Five copper bars leave a power module through its earthed steel wall and need insulation and support there. The bars are 20 x 3 mm, at z 68 to 71 above the module's underside. Measured from the wall's middle, x -85 and -51 are DC plus and minus, up to 1,000 V and 100 A; x 17, 51 and 85 are 380 V phases. A thin signal lead leaves at x -17.

The wall is 1 mm thick. Its opening is 208.4 mm wide, from z 55.8 up to the cover at z 84, and is open to the top until the cover goes on. The wall's top edge is turned 14 mm inward; over the middle 236 mm this return is cut away, down to z 81. Holes of 3.4 mm for screws from outside are at x ±111, z 67.

The bars are pushed in from inside and end 42 mm outside the wall. M6 bolts hold cables and bars on them, 32 mm out. Their nuts are pressed in from below, with the bars in place.

At 1,000 V keep 8 mm through air and 14 mm along surfaces. Make 2,000 a year.

Slots, barriers and screw bosses in one piece call for injection moulding. PBT with 30% glass, flame-retardant, insulates well and holds the bars firmly while their bolts are tightened.

The block drops into the opening from the top. A 2 mm flange lies behind the wall and overlaps the opening's edges. Two bosses on it take tapping screws from outside.

Each bar passes a sleeve that reaches 16 mm out of the wall and 10 mm into the module. The shortest way along the surface from bar to steel is then about 20 mm, against the 14 required. The slots are 20.2 x 3.2 mm at the outer end and widen inward, so the bars enter easily and end up snug.

Outside, a 2.4 mm floor and seven barriers run the full 42 mm. The barriers rise 13 mm above the bars and part neighbouring lugs. Under each bolt the floor is notched 15 mm wide, so the press can reach the nut. A 7 mm hole lets the signal lead out.

The part in CadQuery (millimetres):

```python
"""Terminal block. The wall's outer face is at y = -180, and -y leads out of the module."""

import math

import cadquery as cq

THIN = 1
DRAFT = 0.5
MODULE_W = 360
MODULE_H = 85
TRAY_H = MODULE_H - THIN
BAR_W, BAR_T = 20, 3
DC_PLUS_X, DC_MINUS_X, SIGNAL_X, *PHASE_XS = POLE_XS = [34 * (i - 2.5) for i in range(6)]
TERMINAL_XS = [DC_PLUS_X, DC_MINUS_X, *PHASE_XS]
TERMINAL_Z = 68
TERMINAL_BOLT_Y = -212
BLOCK_W, BLOCK_Z, BLOCK_SCREWS, BLOCK_ROOM, ANVIL_W = 208, 56, [(-111, 67), (111, 67)], 236, 15


def front(y, x=0, z=0):
    """The plane at depth y, seen from the front; a negative extrusion goes back."""
    return cq.Workplane("XZ", origin=(x, y, z))


wall, bar = -MODULE_W / 2, TERMINAL_Z + BAR_T / 2
reach = wall - TERMINAL_BOLT_Y + 10
block_mid = (BLOCK_Z + TRAY_H) / 2

block = (
    front(wall + THIN, z=(BLOCK_Z - 5 + TRAY_H) / 2)
    .rect(BLOCK_ROOM - 2, TRAY_H - BLOCK_Z + 5)
    .extrude(-2)
    .edges("|Y")
    .fillet(2)
)
block = block.union(front(wall + THIN, z=block_mid).rect(BLOCK_W, TRAY_H - BLOCK_Z).extrude(THIN))

# barriers between the poles
strip = front(wall, z=BLOCK_Z + 1.2).rect(BLOCK_W - 1.6, 2.4).extrude(reach, taper=DRAFT)
barriers = (
    front(wall, z=block_mid)
    .rarray(POLE_XS[1] - POLE_XS[0], 1, len(POLE_XS) + 1, 1)
    .rect(2.4, TRAY_H - BLOCK_Z)
    .extrude(reach, taper=DRAFT)
)
block = block.union(strip).union(barriers)

sleeve = cq.Sketch().rect(BAR_W + 4, 7).vertices().fillet(1)
slot_depth = 30
slot_growth = 2 * slot_depth * math.tan(math.radians(DRAFT))  # the bar's slot widens to the back
for x in TERMINAL_XS:
    # lets the press reach the terminal's nut
    anvil = front(wall - reach, x, BLOCK_Z + 1.5).rect(ANVIL_W, 5).extrude(-10 - ANVIL_W / 2, taper=DRAFT)
    slot = (
        front(wall - 16 + slot_depth, x, bar)
        .rect(BAR_W + 0.2 + slot_growth, 3.2 + slot_growth)
        .extrude(slot_depth, taper=DRAFT)
    )
    block = (
        block.cut(anvil)
        .union(front(wall, x, bar).placeSketch(sleeve).extrude(16, taper=DRAFT))
        .union(front(wall + THIN + 2, x, bar).placeSketch(sleeve).extrude(-8, taper=DRAFT))
        .cut(slot)
    )

block = block.cut(front(wall, SIGNAL_X, bar).circle(7 / 2).extrude(-THIN - 2))  # for the CAN lead

for x, z in BLOCK_SCREWS:
    block = block.union(front(wall + THIN, x, z).circle(6.5 / 2).extrude(-11, taper=DRAFT))
    block = block.cut(front(wall + THIN, x, z).circle(2.4 / 2).extrude(-11))

result = block
```
